- Centres a mower blade on its drive, and keeps it on if its two M6 drive bolts shear at a stump.
- Datum: the blade's lower face; up is positive.
- Blade: 4 mm thick, 25 mm reamed hole, about 0.9 kg, 3000 rpm.
- Above it lie a 3 mm holder with a 25.5 mm hole, then a sleeve with a 25 mm bore. The crankshaft ends in that bore at 33 mm.
- An M10 bolt from below clamps the whole stack to the crankshaft.
- The drive bolts' heads sit at 35 mm radius, 11.5 mm across corners.
- Wet grass and grit; it must come out by hand when the blade is changed. 300 a year.

Left to the drive bolts in their 6.6 mm holes, the blade could sit 0.6 mm off centre. At 3000 rpm that shakes the engine with 0.9 x 0.0006 x 314² = 53 N. A spigot in the two 25 mm bores brings the error down to the slip fit.

The spigot is 24.97 mm across and 20 mm long. It passes the blade and the holder and enters the sleeve by 13 mm, which still leaves 13 mm to the crankshaft, so the pilot can't bottom before the bolt has clamped the stack.

Below is a 45 x 5 mm flange. It overlaps the blade by 10 mm all round, so a blade with sheared bolts can't drop. Nor does it spin free: with the M10 bolt tightened to some 25 kN, the holder alone grips it with about 25 000 x 0.15 x 0.017 = 64 N m, against the engine's 14 N m. It slips round the spigot at the stump and then turns with the shaft again, so the drive bolts must be looked at after every hard strike. The flange stays 6.7 mm clear of the bolt heads. Spigot and flange face are turned from C45 bar in one set-up, so that they are square to each other. In a plain corner between them the tool would leave a radius of about 0.4 mm, and the edge of the blade's hole would ride on it some 0.3 mm off the flange. So the spigot has an undercut there, 1 mm wide and 0.5 mm deep, hard against the flange. The same radius in the undercut ends 0.1 mm below the spigot's surface, and the other 3 mm of the blade's thickness sit on the full diameter. The bolt's hole is 10.5 mm.

The model, in build123d:

```python
"""Blade pilot."""

import math
from build123d import *

SHAFT_D = 25
PILOT_FLANGE = (45, 5)
PILOT_L = 20
UNDERCUT = (1, 0.5)  # width and depth: deeper than the tool's radius, so that the blade lies flat on the flange


def outline(*points):
    """A closed outline; a third number rounds that corner."""
    stops = []
    for k, point in enumerate(points):
        here, before, after = (Vector(*p[:2]) for p in (point, points[k - 1], points[(k + 1) % len(points)]))
        if len(point) == 2:
            stops.append((here,))
            continue
        u, v, r = (before - here).normalized(), (after - here).normalized(), point[2]
        half = math.acos(u.dot(v)) / 2
        stops.append((here + u * r / math.tan(half), here + (u + v).normalized() * (r / math.sin(half) - r), here + v * r / math.tan(half)))
    edges = []
    for stop, following in zip(stops, stops[1:] + stops[:1]):
        if len(stop) == 3:
            edges.append(Edge.make_three_point_arc(*stop))
        if (stop[-1] - following[0]).length > 1e-6:
            edges.append(Edge.make_line(stop[-1], following[0]))
    face = Face(Wire(edges))
    return face if face.normal_at().Z > 0 else -face


def turned(profile, mode=Mode.ADD):
    """Revolves a profile of (diameter, z) about Z; a third number rounds that corner."""
    return revolve(Plane.XZ * outline(*[(p[0] / 2, *p[1:]) for p in profile]), Axis.Z, mode=mode)


SLIP_D = SHAFT_D - 0.03
UNDERCUT_D = SLIP_D - 2 * UNDERCUT[1]
PILOT_OUTSIDE = [(PILOT_FLANGE[0], -PILOT_FLANGE[1]), (PILOT_FLANGE[0], 0), (UNDERCUT_D, 0), (UNDERCUT_D, UNDERCUT[0]), (SLIP_D, UNDERCUT[0]), (SLIP_D, PILOT_L - 1), (SLIP_D - 2, PILOT_L)]
PILOT_BORE = 10.5

with BuildPart() as pilot:
    turned([(PILOT_BORE, -PILOT_FLANGE[1]), *PILOT_OUTSIDE, (PILOT_BORE, PILOT_L)])

result = pilot.part
```
